Job: carry the cam of a belay device, and tie its two plates together whenever the front one is shut.

From the rear plate's front face, going forward: the rear plate, 3 mm thick, has a 6 mm hole with a 90 degree countersink to 8 mm behind, and the axle must end flush there. A washer and the cam, both with 8 mm bores, reach up to 12.7 mm, where the cam has a recess 10.6 mm wide. The cam should keep 0.1 to 0.3 mm of end play.

The front plate, from 15.5 to 18.5 mm, swings in sideways with an open slot about 8.4 mm wide. It may arrive 1 mm too high or low, and must not lift off under load. Above the slot there is free height up to 21.3 mm.

The cam pushes sideways with 7.1 kN, 8 mm above the rear plate. Wet, gritty, unoiled. 200,000 a year.

Held at both ends, the axle is a short beam: 7.1 kN, spread over 12 mm of hub between plates whose middles are 18.5 mm apart, bends it with about 22 N m. In a 7.9 mm journal that is 460 MPa. Stainless 420 with a hardened shank bears this and resists grit; the tail stays soft for riveting.

A 10 mm collar starts at 12.9 mm and gives the cam 0.2 mm of end play. Above it a 7.4 mm neck, from 15.1 to 19 mm, takes the front plate with 0.4 mm of air behind and 0.5 mm in front. The 10 mm head then holds this plate down, and ends at 20.8 mm, below the free height. Chamfers of 0.7 mm on collar and head steer in a plate that comes up to 1.1 mm off.

The neck lies between two wider collars, so heading alone can't form it. The axle is turned from bar.

CAD program (CadQuery, mm):

```python
"""Cam axle."""

import cadquery as cq

BASE_T = 3
SIDE_T = 3
GAP = 15.5  # between the plates
PLAY, RUN = 0.2, 0.1
NECK_R = 3.7
COLLAR_SEAT = 12.7
AXLE_BORE = 8
TAIL_D = 6
SINK_D = 8
HEAD_R = 5
LEAD = 0.3
NECK_LEAD = 0.7
NECK_PLAY = 0.4
AXLE_R = (AXLE_BORE - RUN) / 2
COLLAR = COLLAR_SEAT + PLAY
NECK = GAP - NECK_PLAY
MUSHROOM = GAP + SIDE_T + NECK_PLAY + RUN
TAIL = [(0, -BASE_T), (SINK_D / 2, -BASE_T), (TAIL_D / 2, (SINK_D - TAIL_D) / 2 - BASE_T), (TAIL_D / 2, 0)]  # riveted flush
AXLE_STEM = [(AXLE_R - LEAD, 0), (AXLE_R, LEAD), (AXLE_R, COLLAR), (HEAD_R, COLLAR)]
AXLE_NECK = [(HEAD_R, NECK - NECK_LEAD), (HEAD_R - NECK_LEAD, NECK), (NECK_R, NECK), (NECK_R, MUSHROOM), (HEAD_R - NECK_LEAD, MUSHROOM)]
AXLE_HEAD = [(HEAD_R, MUSHROOM + NECK_LEAD), (HEAD_R, MUSHROOM + 1.8), (0, MUSHROOM + 1.8)]

profile = TAIL + AXLE_STEM + AXLE_NECK + AXLE_HEAD

result = (
    cq.Workplane("XZ")
    .polyline(profile)
    .close()
    .revolve(360, (0, 0), (0, 1))
    .edges(">Z")
    .fillet(0.5)
)
```
